This is the pressure tube of an air cylinder that lifts a manipulator's boom. The piston pulls, and air works on one side only.

- Piston: 36 mm long, with a rubber seal and a guide ring for a 160 mm bore. Its stroke is 354 mm.
- End caps: a spigot of 159.94 mm enters 12 mm at each end, the front one with an O-ring 6 mm in. A 12 mm rubber buffer lies on each spigot.
- Four 10 mm tie rods outside the tube, on a radius of 92.5 mm, clamp the caps against its ends with about 20 kN.
- Pressure: 0.6 MPa, from a supply that can reach 1 MPa.
- 500,000 strokes, with dry shop air and little grease.
- It turns with the slewing mast, so weight counts.
- 60 a year.

Length first: 354 mm of stroke, 36 of piston, two buffers of 12 and two spigots of 12 make 438 mm.

The wall is 4 mm. At 1 MPa the hoop stress is 1 × 80 / 4 = 20 MPa, and the clamping adds 20,000 / 2,060 = 10 MPa endwise. Strength would allow less, but the ends also have to seat the caps squarely. The 168 mm outside leaves 3.5 mm to the tie rods.

Drawn 6061 tube is a third of the weight of steel and comes close to size. Both ends are faced parallel, so that the tie rods pull the caps up straight. The bore is honed to 160 mm for the seal. Bare aluminium would score under a guide ring with little grease, so the tube is hard-anodised.

A 1 mm chamfer inside each end leads the piston seal and the O-ring in. It ends well before the O-ring's place. There are no ports or threads in the tube; those belong in the caps.

CAD program (FreeCAD, mm):

```python
"""Barrel."""

import FreeCAD as App
import Part
from FreeCAD import Vector

BORE_D = 160
BARREL_D = 168
BARREL_L = 438

barrel = Part.makeCylinder(BARREL_D / 2, BARREL_L)
barrel = barrel.cut(Part.makeCylinder(BORE_D / 2, BARREL_L + 2, Vector(0, 0, -1)))

# Chamfer both ends of the bore
bore_edges = [
    e for e in barrel.Edges
    if isinstance(e.Curve, Part.Circle) and abs(e.Curve.Radius - BORE_D / 2) < 0.01
]
result = barrel.makeChamfer(1, bore_edges)
Part.show(result)
```
